In a cam-driven indexer, this part carries one input-shaft bearing in the gearbox wall and lets a fitter move the shaft axis about 0.25 mm either way, to take up cam play. Heights count outward from the wall's seating face. The wall has a 50 H7 bore, at least 13 mm deep, centred 0.5 mm above the shaft's middle position, and four M4 holes on a 58 mm circle round the bore's centre, at 45° to the vertical; a recess of 68 mm, 10 mm deep, surrounds the seat. The bearing cup is 40 mm across and 11 mm wide, with its back at +0.75 mm. Behind it a ring seals in the 40 mm bore up to +6.5 mm, and screws into an M44×1 thread from +8.5 to +15 mm. That ring must be lockable. The bearing passes on up to about 1,600 N across and 1,500 N outward along the shaft. Oil stands inside. Make 100 a year.

Moving the axis without shims calls for a bore set off from the outside: turning the collar then shifts the shaft. I offset them by 0.5 mm. Four arc slots of 64° let the collar turn 32° each way, and 0.5 × sin 32° gives 0.26 mm.

It is turned from C45, the outside on one centre and the bore on the other, and then the slots are milled. The 66 mm flange fits the recess and is 4 mm thick. The outward thrust of 1,500 N puts 375 N on each M4 screw. Two 3 mm holes take a pin spanner.

An O-ring groove in the 49.98 mm outside keeps the oil in. The bearing bore runs on past the cup to +6.5 mm, as a sealing surface for the ring. The thread is wider than the bearing, so the cup slides through it. An M3 hole through the thick side of the nose locks the ring.

CAD program (build123d, mm):

```python
"""Eccentric collar."""

from functools import cache
from math import cos, hypot, radians, sin
from build123d import *

CLEAR = {2: 2.4, 2.5: 2.9, 3: 3.4, 4: 4.5, 5: 5.5, 6: 6.6, 8: 9, 10: 11}
RELIEF_W = 2  # thread reliefs
EDGE, LEAD_IN = 0.3, 0.8  # chamfers
TAPER_OD = 40
ECCENTRIC = 0.5
COLLAR_D, COLLAR_L, COLLAR_FLANGE_D, COLLAR_FLANGE_T, COLLAR_NOSE = 50, 13, 66, 4, 11
COLLAR_PCD = 58
COLLAR_SLOT_ANGLE = 64
COLLAR_SEAT_END = 6.5  # the cup's seat runs on this far, for the ring's O-ring
COLLAR_END = COLLAR_FLANGE_T + COLLAR_NOSE
GROOVE_W = 2.7
GROOVE_DEPTH = 1.55
COLLAR_RING_Z = -5.5
RING_D = 44
RING_LOCK_D = 3
RING_LOCK_Z = COLLAR_END - 3
SPANNER_HOLE = 3
DOWN = (Align.CENTER, Align.CENTER, Align.MAX)


def polar(r, angle):
    return r * cos(radians(angle)), r * sin(radians(angle))


def circle_of(diameter, count, start=0):
    return [polar(diameter / 2, start + 360 * k / count) for k in range(count)]


def stepped(start, steps, bore=False):
    """(radius, z) points of a stepped shaft or bore. Each step is (diameter, where it ends, chamfer on its free edges)."""
    way, points = -1 if bore else 1, []
    for k, (d, end, c) in enumerate(steps):
        for z, other, along in ((start, k - 1, 1), (end, k + 1, -1)):
            rise = way * (d - steps[other][0]) / 2 if 0 <= other < len(steps) else c
            size = min(c, rise)
            corner = [(d / 2 - way * size, z), (d / 2, z + along * size)][::along] if size > 0 else [(d / 2, z)]
            points += [p for p in corner if not points or hypot(p[0] - points[-1][0], p[1] - points[-1][1]) > 1e-6]
        start = end
    return points


def outline(start, outside, inside=()):
    """The half section of a turned piece."""
    skin = stepped(start, outside)
    return skin + (stepped(start, inside, bore=True)[::-1] if inside else [(0, skin[-1][1]), (0, start)])


def section(points):
    with BuildSketch(Plane.XZ) as half:
        with BuildLine():
            Polyline(*points, close=True)
        make_face()
    return half.sketch


def hole(d, depth):
    Cylinder(d / 2, depth, align=DOWN, mode=Mode.SUBTRACT)


def radial(radius, angle, z=0):
    """A place at that radius whose z looks outward."""
    return Rot(0, 0, angle) * Pos(radius, 0, z) * Rot(0, 90, 0)


def ring_groove(d, z):
    return [(d, z - GROOVE_W / 2, 0.2), (d - 2 * GROOVE_DEPTH, z + GROOVE_W / 2, 0)]


def female_relief(d, end):
    return d + 0.4, end, 0


COLLAR_FIT = COLLAR_D - 0.02
COLLAR_OUTSIDE = outline(-COLLAR_L, [(COLLAR_FIT, -COLLAR_L + 2, LEAD_IN), *ring_groove(COLLAR_FIT, COLLAR_RING_Z),
                                     (COLLAR_FIT, 0, 0.2),
                                     (COLLAR_FLANGE_D, COLLAR_FLANGE_T, EDGE), (COLLAR_D, COLLAR_END, 0.5)])
COLLAR_THREAD_START = COLLAR_SEAT_END + RELIEF_W
COLLAR_INSIDE = stepped(-COLLAR_L, [(TAPER_OD, COLLAR_SEAT_END, LEAD_IN), female_relief(RING_D, COLLAR_THREAD_START),
                                    (RING_D, COLLAR_END, EDGE)], bore=True)
COLLAR_HOLES = [(x, y + ECCENTRIC) for x, y in circle_of(COLLAR_PCD, 2)]  # for a pin spanner


@cache
def make_eccentric_collar():
    """Its origin is on the shaft's axis; the outside lies ECCENTRIC toward +y."""
    with BuildPart() as collar:
        with Locations((0, ECCENTRIC)):
            add(Solid.revolve(section(COLLAR_OUTSIDE).face(), 360, Axis.Z))
        revolve(section([(0, -COLLAR_L), *COLLAR_INSIDE, (0, COLLAR_END)]), Axis.Z, mode=Mode.SUBTRACT)
        with BuildSketch(Plane(origin=(0, ECCENTRIC, 0))):
            for k in range(4):
                with BuildLine(mode=Mode.PRIVATE) as path:
                    CenterArc((0, 0), COLLAR_PCD / 2, 45 + 90 * k - COLLAR_SLOT_ANGLE / 2, COLLAR_SLOT_ANGLE)
                SlotArc(path.wire(), CLEAR[4])
        extrude(amount=COLLAR_FLANGE_T, mode=Mode.SUBTRACT)
        with Locations(*[(x, y, COLLAR_FLANGE_T) for x, y in COLLAR_HOLES]):
            hole(SPANNER_HOLE, COLLAR_FLANGE_T)
        with Locations(radial(COLLAR_D / 2 + ECCENTRIC, 90, RING_LOCK_Z)):
            hole(RING_LOCK_D, COLLAR_D / 4)
    return collar.part


result = make_eccentric_collar()
```
